Each wing of a survey drone carries an aileron that swings 20° up and down on a 3 mm carbon rod between two ribs 770 mm apart; one part should fit both sides, 300 a year. From the hinge line, the wing's straight trailing edge lies 55 mm aft and 5 mm down, and the wing is 17.5 mm thick there at the inner end and 16.7 mm at the outer; two hinge lugs, 5 mm wide and 8 mm round, hold the rod 128 mm to either side of the middle, and their feet leave 8.6 mm free ahead of the line. A horn bonded to the lower face brings up to 1.15 N m from the servo, and in the sun the aileron may get much hotter than the wing.

The trailing edge is straight and the thickness hardly changes, so one constant section fits the whole length. That makes it an extrusion: ASA for the sun, 0.9 mm walls, sawn to length and painted white.

The nose is an 8 mm radius about the hinge, so the gap to the wing stays the same as it swings and the lugs' feet stay clear. The 3.3 mm rod bore is part of the section, held by a web; a second web stands 22 mm aft.

At 765 mm long it has 2.5 mm free at each end. ASA grows about 0.095 mm per metre and kelvin, so the aileron can be almost 70 K hotter than the wing before it binds.

Two slots, 7 mm wide, let the lugs reach the rod. They open the nose, so there the closed rear cell takes the twist: 1,150 N mm / (2 x 151 mm² x 0.9 mm) is about 4 MPa. Slots and section are symmetrical end to end, so one part serves both wings.

The part in CadQuery (millimetres):

```python
"""Aileron."""

import math
import cadquery as cq

RUN = 0.15  # a side, where the hinge rod turns in its bore
WING = ((150, 560, 890, 44, 11.5), (1850, 694, 890, 26, 7))
WING_TE = WING[0][2]
AILERON_X = (1040, 1805)
AILERON_Y = 835
AILERON_Z = 5
AILERON_R = 8
HINGE_D, HINGE_LUGS, LUG_W = 3, (-128, 128), 5


def flank(radius, tail, face):
    """A control surface's straight upper (1) or lower (-1) flank, about its hinge: where it leaves the nose, and its trailing edge."""
    end = (tail[0], tail[1] + face * 0.8)
    turn = math.atan2(end[1], end[0]) + face * math.acos(radius / math.hypot(*end))
    return (radius * math.cos(turn), radius * math.sin(turn)), end


AILERON_TAIL = (WING_TE - AILERON_Y, -AILERON_Z)
AILERON_L = AILERON_X[1] - AILERON_X[0]
LUG_SLOT = (LUG_W + 2, 6)


def surface(radius, tail, length, wall=0.9):
    """A hollow extruded section with a round nose, two webs and the bore for the hinge rod."""
    (a, b), (d, c) = flank(radius, tail, 1), flank(radius, tail, -1)
    plane = cq.Plane(origin=(-length / 2, 0, 0), xDir=(0, 1, 0), normal=(1, 0, 0))

    def nose(p):
        """The end of the nose's arc, on the inside of the wall."""
        return p[0] * inner / radius, p[1] * inner / radius

    def back(p):
        """The flank's inside, where the hollow stops short of the trailing edge."""
        x = tail[0] * 0.85
        return x, (inner * radius - p[0] * x) / p[1]

    inner = radius - wall
    outline = (
        cq.Workplane(plane)
        .moveTo(*a)
        .lineTo(*b)
        .lineTo(*c)
        .lineTo(*d)
        .threePointArc((-radius, 0), a)
        .close()
        .extrude(length)
    )
    webs = (
        cq.Workplane(plane)
        .pushPoints([(0, 0), (tail[0] * 0.4, 0)])
        .rect(wall, 3 * radius)
        .extrude(length)
    )
    tube = cq.Workplane(plane).circle(HINGE_D / 2 + RUN + wall).extrude(length)
    hollow = (
        cq.Workplane(plane)
        .moveTo(*nose(a))
        .lineTo(*back(a))
        .lineTo(*back(d))
        .lineTo(*nose(d))
        .threePointArc((-inner, 0), nose(a))
        .close()
        .extrude(length)
        .cut(webs)
        .cut(tube)
    )
    bore = cq.Workplane(plane).circle(HINGE_D / 2 + RUN).extrude(length)
    return outline.cut(hollow).cut(bore)


def lug_slots():
    """Cut square to the aileron's lower flank."""
    start, end = flank(AILERON_R, AILERON_TAIL, -1)
    plane = cq.Plane(
        origin=(0, start[0], start[1]),
        xDir=(1, 0, 0),
        normal=(0, start[1] - end[1], end[0] - start[0]),
    )
    depth = 3 * AILERON_R
    return (
        cq.Workplane(plane)
        .workplane(offset=-depth)
        .pushPoints([(x, LUG_SLOT[1] - depth / 2) for x in HINGE_LUGS])
        .rect(LUG_SLOT[0], depth)
        .extrude(2 * depth)
        .edges(cq.selectors.ParallelDirSelector(plane.zDir))
        .fillet(2.5)
    )


aileron = surface(AILERON_R, AILERON_TAIL, AILERON_L).cut(lug_slots())

result = aileron
```
